Children will pat and lean on this head shell of a bedside robot with up to 30 N, and two LED eyes must shine through it yet vanish when off. Measured from the table and the centre line, y to the rear, it may fill 115 by 115 mm up to 125 mm high. It rests on frame seats at (±38, -25), 99 mm high, and (±38, 25), 95 mm high, in 5.5 mm sockets, where 2 mm screws come up 6 mm; the frame's floor is 94.8 mm wide with its top at 56.3 mm, reaches 42.4 mm ahead of the centre line and behind it, but 43.7 mm ahead over its middle 56.4 mm, sloping back over 3 mm at each side, and has a 4 mm wide, 0.5 mm high gate mark at the back. The eyes' soft mask, 56 by 26 mm, is centred at 71 mm, its free front 44.2 mm ahead of the centre line and to be squeezed 0.5 mm as the shell slides down over it, and microphones at (±22, 9) listen upward through 6 mm rubber boots from a board at 103.3 mm.

Light has to pass through an unbroken surface, so the shell is white translucent PC, injection moulded. It is 100 by 90 mm with its top at 110 mm, and has a 19 mm top radius and a 2.3 mm wall.

Over the eyes the wall is thinned from inside to 1 mm, 56.4 mm wide. The thin area runs down to the hem; if it ended below the eyes, its step would catch the mask on the way down. The 1 degree draft then wedges the mask tight. The feed is under the crown. The melt runs ahead in the thicker walls beside the face, so weld lines in the thin face are to be checked in a flow study.

Four bosses, about 5 mm across at their tips, hang from the crown and carry the hand's load. No screw shows outside. Short sockets grip the microphone boots round 1 mm sound holes. A pocket 0.5 mm deep inside the back clears the frame's gate mark. The hem is an arc, 44 mm high at the centre and 53.5 mm at the sides.

The model, in CadQuery:

```python
"""Hood."""

import math
import cadquery as cq

SHELL = 2.3  # the hood's wall, and the thickness of the frame's floor
WALL = 2  # here a margin: at the hem, over the frame's gate and above the bosses' tips
RIB = 1.2
DRAFT = 1
LEAST_DRAFT = 0.5
BORE_DRAFT = 0.6
LEAD_IN = 0.4
BLEND = 0.6  # inside corners
HOOD_W = 100
HOOD_D = 90
HOOD_CORNER = 21
HOOD_EDGE = 19
TOP_Z = 110
HEM_FRONT_Z = 44
HEM_SIDE_Z = 53.5
HEM_R = ((HOOD_W / 2) ** 2 + (HEM_SIDE_Z - HEM_FRONT_Z) ** 2) / (2 * (HEM_SIDE_Z - HEM_FRONT_Z))
CROWN_Z = TOP_Z - SHELL
FACE_WALL = 1  # the skin that the eyes shine through
FACE_W, FACE_TOP_Z, FACE_BLEND = 56.4, 85, 3
HOOD_SCREWS, HOOD_BOSS, HOOD_PILOT_Z = (76, 50), 5.3, 106.4  # pattern, and the bosses that hang from the crown
HOOD_SEATS_Z = (99, 95)  # the front bosses end higher than the rear ones, so that the hood seats one way only
MIC_X, MIC_HOLE = 22, 1
FRAME_Z = 54  # underside of the frame's floor
DECK_Z = FRAME_Z + SHELL
GATE_W, GATE_VESTIGE = 4, 0.5  # the frame's gate, on the rear edge of its floor, and the most that trimming leaves of it
TOWER_Y = 9
BOOT_D = 6
BOOT_SOCKET = 2
BOOT_GRIP = 0.5
PC_PILOT = 1.75


def slope(degrees):
    return math.tan(math.radians(degrees))


def corners(width, depth):
    return [(sx * width / 2, sy * depth / 2) for sy in (-1, 1) for sx in (-1, 1)]


def hood_inset(z):
    """How far the hood's draft has drawn its wall in at this height."""
    return (z - HEM_SIDE_Z) * slope(DRAFT)


def face_y(z, depth=0):
    return -HOOD_D / 2 + hood_inset(z) + depth


HOOD_SPOTS = corners(*HOOD_SCREWS)
HOOD_SEATS = list(zip((HOOD_SPOTS[:2], HOOD_SPOTS[2:]), HOOD_SEATS_Z))
MIC_SPOTS = [(-MIC_X, TOWER_Y), (MIC_X, TOWER_Y)]


def tub(width, depth, corner, rim_z, end_z, edge, draft):
    """A drafted block with round corners that narrows from its rim to its end, where the edge is rounded."""
    outline = cq.Sketch().rect(width, depth).vertices().fillet(corner)
    return (
        cq.Workplane("XY", origin=(0, 0, rim_z))
        .placeSketch(outline)
        .extrude(end_z - rim_z, taper=draft)
        .faces(">Z")
        .edges()
        .fillet(edge)
    )


def pins(spots, d, root_z, tip_z, draft=DRAFT, lead=0, blend=0):
    """Drafted bosses or cored holes, d across at the root. lead chamfers a hole's mouth; blend rounds a hole's floor."""
    root, tip = d / 2, d / 2 - abs(tip_z - root_z) * slope(draft)
    flank = [(root, root_z), (tip, tip_z)]
    if lead:
        flank = [(root + lead, root_z), (root, root_z + lead), (tip, tip_z)]
    pin = (
        cq.Workplane("XZ")
        .polyline([(0, root_z), *flank, (0, tip_z)])
        .close()
        .revolve(360, (0, 0), (0, 1))
    )
    if blend:
        pin = pin.faces(">Z").edges().fillet(blend)
    body = pin.val()
    return cq.Workplane("XY").pushPoints(spots).eachpoint(lambda loc: body.moved(loc))


def hood_skin(inset=0):
    rim_z = HEM_FRONT_Z - WALL
    less = inset + hood_inset(rim_z)
    return tub(HOOD_W - 2 * less, HOOD_D - 2 * less, HOOD_CORNER - less, rim_z, TOP_Z - inset, HOOD_EDGE - inset, DRAFT)


def hood_relief(width, top_z, wall):
    """Thins the hood's front from inside to this wall, from top_z down to the hem, with sloping edges."""
    floor = cq.Plane(origin=(0, face_y(top_z, wall), top_z), xDir=(1, 0, 0), normal=(0, 1, -slope(DRAFT)))
    spread = SHELL * FACE_BLEND / (SHELL - FACE_WALL)
    return (
        cq.Workplane(floor)
        .rect(width, TOP_Z / 2, centered=(True, False))
        .workplane(offset=SHELL)
        .moveTo(0, -spread)
        .rect(width + 2 * spread, TOP_Z / 2 + spread, centered=(True, False))
        .loft(ruled=True)
    )


hood = hood_skin().cut(hood_skin(SHELL))
# The thin skin over the eyes runs out at the hem, so that the hood slides down over the mask, and its draft wedges the mask tight
hood = hood.cut(hood_relief(FACE_W, FACE_TOP_Z, FACE_WALL))
# A pocket inside the back clears the vestige of the frame's gate
hood = hood.cut(
    hood_relief(2 * GATE_W, DECK_Z + WALL, SHELL - GATE_VESTIGE).rotate((0, 0, 0), (0, 0, 1), 180)
)

# Bosses for the frame's screws
for spots, seat_z in HOOD_SEATS:
    bosses = pins(spots, HOOD_BOSS, TOP_Z, seat_z, LEAST_DRAFT)
    hood = hood.union(hood_skin(SHELL / 2).intersect(bosses))
boss_roots = []
for x, y in HOOD_SPOTS:
    around = cq.selectors.BoxSelector(
        (x - HOOD_BOSS, y - HOOD_BOSS, max(HOOD_SEATS_Z) + WALL),
        (x + HOOD_BOSS, y + HOOD_BOSS, TOP_Z),
        boundingbox=True,
    )
    boss_roots += hood.edges(around).vals()
hood = hood.newObject(boss_roots).fillet(LEAD_IN)
for spots, seat_z in HOOD_SEATS:
    hood = hood.cut(pins(spots, PC_PILOT, seat_z, HOOD_PILOT_Z, BORE_DRAFT, LEAD_IN / 2, LEAD_IN))

# Sockets for the microphone boots, and their sound holes
socket_d = BOOT_D - BOOT_GRIP + 2 * RIB
hood = (
    hood.union(pins(MIC_SPOTS, socket_d, CROWN_Z, CROWN_Z - BOOT_SOCKET))
    .edges("%CIRCLE")
    .filter(lambda e: math.isclose(e.radius(), socket_d / 2, abs_tol=0.001))
    .fillet(BLEND)
    .cut(pins(MIC_SPOTS, BOOT_D - BOOT_GRIP, CROWN_Z - BOOT_SOCKET, CROWN_Z, 0, LEAD_IN / 2))
    .cut(pins(MIC_SPOTS, MIC_HOLE, CROWN_Z, TOP_Z, 0))
)

# All that lies above the hem's arc
above_hem = (
    cq.Workplane("XZ")
    .center(0, HEM_FRONT_Z + HEM_R)
    .circle(HEM_R)
    .extrude(HOOD_D, both=True)
)
result = hood.intersect(above_hem)
```
